A floor robot needs a cover for its battery bay, flush with the underside and removable with a screwdriver; 60,000 a year. Take the bay's centre on the pan's outer face as datum, y toward the nose. The recess is 139.4 by 42.8 mm and 3.2 mm deep, and widens round two bosses for 2.6 mm screws at x ±42.6, y -24.7. Between them its edge steps out 2 mm, 16 mm wide at the end, into a finger notch in the pan that is 3 mm deep and runs to y -27.4. On the far side, at x ±26, notches 8.6 mm wide take the edge out to y 22.5, and slots 8.4 mm wide run on from there to y 25, above a skin 1.4 mm thick. Domed swellings of the pan, 1.6 mm high and 26 mm in radius, centred at x ±87.5, y 6.4, run on across the cover's ends. A 200 g pack lies on the cover, pressed down by foam with roughly 15 N. The underside passes over dust, damp floors and sills.

The cover carries about 20 N, so stiffness doesn't set its thickness; the screws do. A plate of 3.2 mm fills the recess and lets the heads sink 2.2 mm, with 1 mm left under them. The heads are 2.16 mm high, so in sinks of 2 mm they would stand 0.16 mm out of the underside. Two screws are enough if the other edge hooks in: two tongues, 7.6 mm wide and 1.6 mm thick, reach 1.7 mm behind the pan's skin. They go in first with the cover tilted, so that edge has 0.5 mm of room, while the rest of the seam is 0.2 mm. The ends carry their share of the domed swellings, so the underside has no step to catch on a sill. A small nose between the screws widens the edge there, where the pan's notch lets a fingertip at it. I mould it in ABS, which is tough and cheap, with 1 degree of draft on the rim.

The model, in FreeCAD:

```python
"""Battery hatch, as it sits in the robot: z runs up from the ground, and the bay's centre on the pan's outer face is at (0, 80.1, 10)."""

import math

import FreeCAD as App
import Part
from FreeCAD import Vector

SIDES = (-1, 1)
DRAFT = 1.0
SEAM = 0.2  # round a flush cover
FLOOR = 10  # ground clearance
CLEAR = 2.9
COVER_T, SINK_D, SINK = 3.2, 5.6, 2.2  # the screws' heads are 2.16 high
HATCH_X, HATCH_Y, HATCH_SCREW, TONGUE_X = 69.7, (58.7, 101.5), (42.6, 55.4), 26
MOUND_AT, MOUND_R, MOUND_H = (87.5, 86.5), 26, 1.6


def poly(corners, z):
    """A closed wire at height z; a square corner (x, y, r) is rounded."""
    points = [Vector(c[0], c[1], z) for c in corners]
    stops = []
    arcs = []
    for i, corner in enumerate(corners):
        p = points[i]
        if len(corner) == 2:
            stops.append((p, p))
            continue
        r = corner[2]
        to_last = (points[i - 1] - p).normalize()
        to_next = (points[(i + 1) % len(points)] - p).normalize()
        start, end = p + to_last * r, p + to_next * r
        middle = p + (to_last + to_next) * (r * (1 - math.sqrt(0.5)))
        stops.append((start, end))
        arcs.append((i, Part.Arc(start, middle, end).toShape()))
    arcs = dict(arcs)
    edges = []
    for i, (start, end) in enumerate(stops):
        if i in arcs:
            edges.append(arcs[i])
        edges.append(Part.LineSegment(end, stops[(i + 1) % len(stops)][0]).toShape())
    return Part.Wire(edges)


def hatch_outline(inset, z):
    """The hatch's opening, made smaller by inset all round."""
    y0, y1 = HATCH_Y
    y0, y1 = y0 + inset, y1 - inset
    x1 = HATCH_X - inset
    ear_x0, ear_x1 = HATCH_SCREW[0] - 4.5 + inset, HATCH_SCREW[0] + 4.5 - inset
    ear_y = HATCH_SCREW[1] - 4.5 + inset
    slant = inset * math.tan(math.radians(22.5))  # the middle lug has 45 degree sides
    right = [
        (8 - slant, y0 - 2),
        (10 - slant, y0),
        (ear_x0, y0),
        (ear_x0, ear_y, 4.4 - inset),
        (ear_x1, ear_y, 4.4 - inset),
        (ear_x1, y0),
        (x1, y0, 1.5 - inset),
        (x1, y1, 1.5 - inset),
    ]
    left = [(-c[0], *c[1:]) for c in reversed(right)]
    return poly(right + left, z)


def mound():
    """The pan's domed swelling at the right end of the cover."""
    radius = (MOUND_R**2 + MOUND_H**2) / (2 * MOUND_H)
    ball = Part.makeSphere(radius, Vector(*MOUND_AT, FLOOR - MOUND_H + radius))
    block = Part.Face(hatch_outline(SEAM + 0.1, 7)).extrude(Vector(0, 0, FLOOR - 7))
    block = block.common(Part.makeBox(80, HATCH_Y[1] - 0.6, 20))
    return block.common(ball)


def make_battery_hatch():
    top = FLOOR + COVER_T
    slope = math.tan(math.radians(DRAFT))

    hatch = Part.makeLoft(
        [hatch_outline(SEAM + COVER_T * slope, FLOOR), hatch_outline(SEAM, top)], True, True
    )

    # the edge with the tongues stands back, with the same draft
    back = HATCH_Y[1] - 0.5
    trim = Part.makePolygon([
        Vector(-80, back - (COVER_T + 1) * slope, FLOOR - 1),
        Vector(-80, back + 10, FLOOR - 1),
        Vector(-80, back + 10, top + 1),
        Vector(-80, back + slope, top + 1),
        Vector(-80, back - (COVER_T + 1) * slope, FLOOR - 1),
    ])
    hatch = hatch.cut(Part.Face(trim).extrude(Vector(160, 0, 0)))

    swelling = mound()
    added = [swelling, swelling.mirror(Vector(0, 0, 0), Vector(1, 0, 0))]
    for side in SIDES:  # tongues
        corner = Vector(side * TONGUE_X - 3.8, HATCH_Y[1] + 0.3 - 2.5, FLOOR + 1.6)
        added.append(Part.makeBox(7.6, 5, COVER_T - 1.6, corner))
    hatch = hatch.multiFuse(added).removeSplitter()

    for side in SIDES:
        x, y = side * HATCH_SCREW[0], HATCH_SCREW[1]
        sink = Part.makeCone(SINK_D / 2 + SINK * slope, SINK_D / 2, SINK, Vector(x, y, FLOOR))
        hole = Part.makeCylinder(CLEAR / 2, COVER_T + 2, Vector(x, y, FLOOR - 1))
        hatch = hatch.cut(sink).cut(hole)
    return hatch


result = make_battery_hatch()
Part.show(result)
```
